Please design the vertical pivot that lets an exoskeleton's arm bracket fold aside by 90 degrees. Each suit has two, so 400 a year.

The bracket sits on top of a fixed upright and the pin goes in from below. Datum: the bracket's underside.
- Upwards, the bracket has a 15 mm bore 6 deep, then 10.5 mm clearance to 8.5, then an M10 thread to 20.3.
- Downwards come a washer, the 12.7 thick upright, which is rolled plate, and the flange of a 15 mm bush: 1 thick, 23 across, with its mouth rounded 1.2.

The washer is 0.91 thick on a plate of just 12.7, and is picked from 0.5 to 1.3 to suit each upright.

The pin turns with the bracket and must keep it on the upright with about 0.1 of end play. The arm's load tips the bracket with up to 25 N m in any direction. It works in dust and is fitted at a bench with a hex key.

If the M10 thread carried the 25 N m, its 8.2 mm root would see 25,000 / 53 mm³ = 470 MPa, with every thread a notch. So the shank does that work. It is 15 mm across, fits 6 mm deep into the bracket's bore and sees only 76 MPa. The thread just pulls its shoulder on to the seat, but it must pull hard: the shank has 0.03 of play in the bore, so a loose pin would rock and bend the thread after all. The seat is a ring from 10.5 to 14.4 mm, which stays shut under 25 N m if the pull is at least 25,000 / 2.76 mm = 9.1 kN. So tighten the pin to 22 N m, which gives about 22 / (0.2 × 0.010) = 11,000 N, and fit it with threadlocker.

The shank's length is the sum of the stack: 6 + 0.91 + 12.7 + 1 + 0.1 = 20.71 mm. The last tenth is the end play, which stays the same however hard the pin is tightened. Where the plate is up to 0.4 thicker or thinner, the picked washer makes up the difference.

A 25 mm head, 3.5 thick, covers the bush's flange. The 1 mm radius under it clears the bush's rounded mouth. The head is too thin for a socket, so the 6 mm hexagon runs on into the shank, 7.8 deep, with a drilled hole below it for the broach's chips.

It is turned from 42CrMo4 bar, threaded, then drilled and broached from the head end.

CAD program (build123d, mm):

```python
"""Kingpin. The stow pivot. Its shank is piloted in the bracket and takes the arm's moment; the thread only holds it on its seat."""

import math
from build123d import *

LEAD_IN = 0.3  # chamfer on the shank's leading end
BUSH_WALL = 1  # wall and flange of the composite bushes
LEAN_PIN_ROOT = 1
UPRIGHT_T = 12.7
STOW_WASHER = 0.91
KINGPIN_D, KINGPIN_HEAD, KINGPIN_PILOT, KINGPIN_THREAD, KINGPIN_KEY = 15, (25, 3.5), 6, (10, 12), 6  # M10
LOW, HIGH = (Align.CENTER, Align.CENTER, Align.MIN), (Align.CENTER, Align.CENTER, Align.MAX)


def bore(spots, d, depth, mouth=0, far_mouth=0):
    """Holes that run down from each spot, with a 90 degree countersink of that diameter at either end."""
    with Locations(*spots):
        Cylinder(d / 2, depth, align=HIGH, mode=Mode.SUBTRACT)
        if mouth:
            Cone(d / 2, mouth / 2, (mouth - d) / 2, align=HIGH, mode=Mode.SUBTRACT)
        if far_mouth:
            with Locations((0, 0, -depth)):
                Cone(far_mouth / 2, d / 2, (far_mouth - d) / 2, align=LOW, mode=Mode.SUBTRACT)


def outline(corners, radius=0, mode=Mode.ADD):
    """A polygon in the open sketch; a corner's third number is its own radius."""
    turn = sum(a[0] * b[1] - b[0] * a[1] for a, b in zip(corners, [*corners[1:], corners[0]]))
    corners = corners if turn > 0 else corners[::-1]
    face = Face(Wire.make_polygon([c[:2] for c in corners]))
    for c in corners:
        if r := c[2] if len(c) > 2 else radius:
            face = face.fillet_2d(r, [min(face.vertices(), key=lambda v: math.dist((v.X, v.Y), c[:2]))])
    add(face, mode=mode)


def turned(profile):
    """A piece turned about z from its (radius, z) profile."""
    with BuildPart() as piece:
        with BuildSketch(Plane.XZ):
            outline(profile)
        revolve(axis=Axis.Z)
    return piece.part


def socket_depths(key):
    """Of the hexagon, and of the drilled hole that takes the broach's chips."""
    return round(1.3 * key, 1), 2 * key


KINGPIN_L = KINGPIN_PILOT + STOW_WASHER + UPRIGHT_T + BUSH_WALL + 0.1


def kingpin_profile():
    """Its shoulder seats on z = 0, which lies 6 above the bracket's underside. The pin is drawn upside down: z runs down from there to the head."""
    r, (head, high), (thread, long) = KINGPIN_D / 2 - 0.015, KINGPIN_HEAD, KINGPIN_THREAD
    return [(0, -long), (thread / 2 - 1, -long), (thread / 2, 1 - long), (thread / 2, 0), (r - LEAD_IN, 0), (r, LEAD_IN), (r, KINGPIN_L, LEAN_PIN_ROOT),
            (head / 2, KINGPIN_L), (head / 2, KINGPIN_L + high - 1), (head / 2 - 1, KINGPIN_L + high), (0, KINGPIN_L + high)]


blank = turned(kingpin_profile())
top = KINGPIN_L + KINGPIN_HEAD[1]
key = KINGPIN_KEY

deep, drilled = socket_depths(key)
with BuildPart() as piece:
    add(blank)
    bore([(0, 0, top)], key + 0.1, drilled)
    with BuildSketch(Plane.XY.offset(top)):
        RegularPolygon(key / 2, 6, major_radius=False)
    extrude(amount=-deep, mode=Mode.SUBTRACT)

result = piece.part
```
